- Fixes a drone's battery connector to the body's bottom plate, so that plugging and unplugging by hand doesn't move it.
- The connector lies along y. Its body is 40 mm wide, 24 mm high and 52 mm long. Round its middle is a collar 46 mm wide, 30 mm high and 4 mm thick, which rests on the plate.
- Datum: the plate's top face under the collar's centre. Both body and collar are centred 15 mm above it.
- The plate has 3.4 mm holes at x = ±32, y = 0.
- Another plate lies 50 mm above the first.
- Hand force acts along y, both ways. Dust and some spray reach it.
- 600 a year.

Plugging pushes and pulls along the connector, so its collar should carry the force. The holder is a saddle that drops over the connector, with a groove that traps the 4 mm collar on both faces. There is 0.2 mm of play on each side, for the print and the connector's own spread.

At 600 a year it is printed in PA12, which saves a mould and is tough enough for repeated knocks. Walls are 2.8 mm.

The saddle is 20 mm long over the body and 30 mm high, and rises to 33 mm over the collar, well under the plate above. A 76 x 20 mm flange, 3 mm thick, carries the two screw holes in line with the collar, so a pull along y loads both equally.

The part in build123d (millimetres):

```python
"""Plug holder. A saddle over the battery inlet; its groove takes the inlet's collar."""

from build123d import *

SIDES = (1, -1)
CLEAR = {3: 3.4, 4: 4.5, 5: 5.5, 6: 6.4}
HOLDER_L = 20
HOLDER_WALL = 3
HOLDER_PLAY = 0.2
HOLDER_SCREW_X = 32
INLET, INLET_COLLAR = (40, 52, 24), (46, 4, 30)
LOW = (Align.CENTER, Align.CENTER, Align.MIN)

(w, _, h), (collar_w, collar_t, collar_h), play = INLET, INLET_COLLAR, HOLDER_PLAY
with BuildPart() as holder:
    Box(w + 2 * HOLDER_WALL, HOLDER_L, (collar_h + h) / 2 + HOLDER_WALL, align=LOW)
    Box(collar_w + 2 * HOLDER_WALL, collar_t + 2 * HOLDER_WALL, collar_h + HOLDER_WALL, align=LOW)
    with BuildSketch():
        RectangleRounded(2 * HOLDER_SCREW_X + 12, HOLDER_L, 5)
    extrude(amount=HOLDER_WALL)
    Box(w + 2 * play, HOLDER_L, (collar_h + h) / 2 + play, align=LOW, mode=Mode.SUBTRACT)
    Box(collar_w + 2 * play, collar_t + 2 * play, collar_h + play, align=LOW, mode=Mode.SUBTRACT)
    with Locations(*[(s * HOLDER_SCREW_X, 0) for s in SIDES]):
        Hole(CLEAR[3] / 2)

result = holder.part
```
